A robot arm consists of a back plate, driven sideways by a linear motor with up to 120 N, and a front plate that must follow it. Four 12 mm steel shafts, 654 mm long, join the two; they're too slender to keep the arm square. Design the piece on top that does. We need 150 yearly.

Origin: arm's left side and the front plate's front face; x right, y back. The arm is 251 mm wide. The front plate is 10 mm thick, and the back plate lies from y = 664 to 676. Both have M4 threads in their top edges at x = 35, 130 and 225, at y = 5 and 670. A cable-chain bracket shares the rear edge, M4 at x = 68 and 92. A terminal box sits on top, screwed from below with M4 at x = 90 and 130, y = 456. Cables pass at x = 14 and 206, y = 337, in bushes for 14 mm holes. The plates are 440 mm high, and the shafts lie in pairs 180 and 380 mm below their top edges. Two aluminium strips, 6 mm thick and 80 mm high, join the plates' left edges at top and bottom; a 2 mm aluminium cover, 430 mm high, joins their right edges. Less than 0.2 mm of lag, please.

Sideways force between two plates is shear, and a flat sheet takes that best. Left to the four shafts, even with rigidly held ends, 120 N would push the front plate 3.3 mm out of line.

I use one sheet of 6061, 251 x 680 x 3 mm, screwed to both top edges with three M4 screws each. Taken as a cantilever in its own plane, it bends 120 x 665³ / (3 x 69,000 x 3.95 million) = 0.04 mm, and shear adds a few microns. So 3 mm is ample, and the sheet adds only about 1.4 kg to the moving mass.

That is the lag at the top edge. The load acts lower, about 280 mm down between the shafts, so it also tilts the front plate, and the sheet can't stop that alone. That is left to the side strips and the cover, 247 mm apart, so the arm may only be driven with them screwed on. Each side takes 120 x 280 / 247 = 136 N. The 10 mm front plate is too thin to keep the strips' ends from turning, so they bend as cantilevers too, 136 x 665³ / (3 x 69,000 x 512,000) = 0.38 mm, and the cover about 0.02 mm. At the lower shafts, 380 mm down, this tilt adds 0.40 x 380 / 247 = 0.62 mm, which makes 0.66 mm if the front plate takes all 120 N. Even if the back plate and the motor's coil used up half of that force themselves, 0.33 mm would be left, so the arm as drawn misses the 0.2 mm. A thicker sheet would gain next to nothing.

What must change is the upper strip: 8 mm thick and 150 mm high, with its screws spread over that height. The two strips then bend 0.08 mm, the tilt adds 0.15 mm, and the lag comes to 0.19 mm at the full 120 N. The plates' own bending isn't in these sums and comes on top, so push the first arm's front plate sideways with 120 N at the lower shafts and measure. If it gives 0.2 mm or more, the plates must be thicker as well.

The other holes are two for the chain bracket, two for the terminal box and two of 14 mm for the cable bushes. The bush holes take 28 mm of the 251 mm width, which costs little stiffness. The sheet is laser-cut and anodised, with no bends.

CAD program (CadQuery, mm):

```python
"""Arm roof. The shear web that keeps the arm square as it is driven.

Drawn in its place in the whole machine: the brief's origin is at x = -140, y = -356 here, and the sheet's underside at z = 1720.
"""

import cadquery as cq

CHAIN_X = -60
ARM_X = (-140, 111)
ARM_Y = (-346, 308)
ARM_Z = (1280, 1720)
BACK_PLATE = 12
FRONT_PLATE = 10
ROOF = 3
PROBE_X = -30
SIDES = (-1, 1)
CLEARANCE = 4.5  # M4
ROOF_PORTS = [(PROBE_X + s * 96, sum(ARM_Y) / 2) for s in SIDES]
TERMINAL = (PROBE_X, 100)
PLATE_EDGES = (ARM_Y[0] - FRONT_PLATE / 2, ARM_Y[1] + BACK_PLATE / 2)
ROOF_SCREWS = [(x, y) for x in range(-105, 86, 95) for y in PLATE_EDGES]  # ISO7380 M4x12
TOW_SCREWS = [(CHAIN_X + s * 12, PLATE_EDGES[1]) for s in SIDES]  # ISO7380 M4x16
TERMINAL_SCREWS = [(TERMINAL[0] + s * 20, TERMINAL[1]) for s in SIDES]  # ISO7380 M4x8

roof = (
    cq.Workplane("XY", origin=(0, 0, ARM_Z[1]))
    .center(sum(ARM_X) / 2, sum(PLATE_EDGES) / 2)
    .rect(ARM_X[1] - ARM_X[0], PLATE_EDGES[1] - PLATE_EDGES[0] + 15)
    .extrude(ROOF)
    .edges("|Z")
    .fillet(3)
    .faces(">Z")
    .workplane(origin=(0, 0, 0))
    .pushPoints(ROOF_PORTS)
    .hole(14)
    .pushPoints(ROOF_SCREWS + TOW_SCREWS + TERMINAL_SCREWS)
    .hole(CLEARANCE)
)

result = roof
```
